Our robot's ears are pink rings with a raised white centre. You are designing the centre; we need 400 a year.

The ring's outer face is flat, 74 mm across, with its edge rounded to 2 mm. In its middle is a 58 mm bore through a web 2.5 mm thick, and behind that the ear is hollow. The centre should cover the flat but leave the rounded edge in view, stand a little proud, and sit concentric without measuring. Guests will touch it, and it is wiped with a damp cloth. No other load.

As a piece of its own the centre can be painted white before it meets the pink ring, so nobody has to mask a circle. At 400 a year I print it in resin.

The disc is 70 mm across, which covers the ring's flat and stops just short of the rounding. It stands 3 mm proud, with a 2 mm radius round its edge so that a cloth doesn't catch.

A spigot of 57.8 mm goes into the 58 mm bore and centres the cap with 0.1 mm all round. It is 2.5 mm long, as deep as the web. The disc's underside rests on the ring outside the bore and gives a band 6 mm wide for glue.

From behind, the cap is hollowed to about 54 mm across. This leaves a face 2.5 mm thick and a spigot wall of about 2 mm, and saves resin where nobody sees it.

CAD program (build123d, mm):

```python
"""Ear cap."""

from build123d import *

EAR_CAP_D = 70
EAR_CAP_H = 3
EAR_T = 2.5
UP = (Align.CENTER, Align.CENTER, Align.MIN)
DOWN = (Align.CENTER, Align.CENTER, Align.MAX)

with BuildPart() as cap:
    Cone(EAR_CAP_D / 2, EAR_CAP_D / 2 - 0.1, EAR_CAP_H, align=UP)
    fillet(cap.edges().sort_by(Axis.Z)[-1], 2)
    Cylinder(EAR_CAP_D / 2 - 6.1, EAR_T, align=DOWN)  # spigot in the ring
    with Locations((0, 0, EAR_CAP_H - EAR_T)):
        Cone(EAR_CAP_D / 2 - 8, EAR_CAP_D / 2 - 8.2, 2 * EAR_CAP_H, align=DOWN, mode=Mode.SUBTRACT)

result = cap.part
```
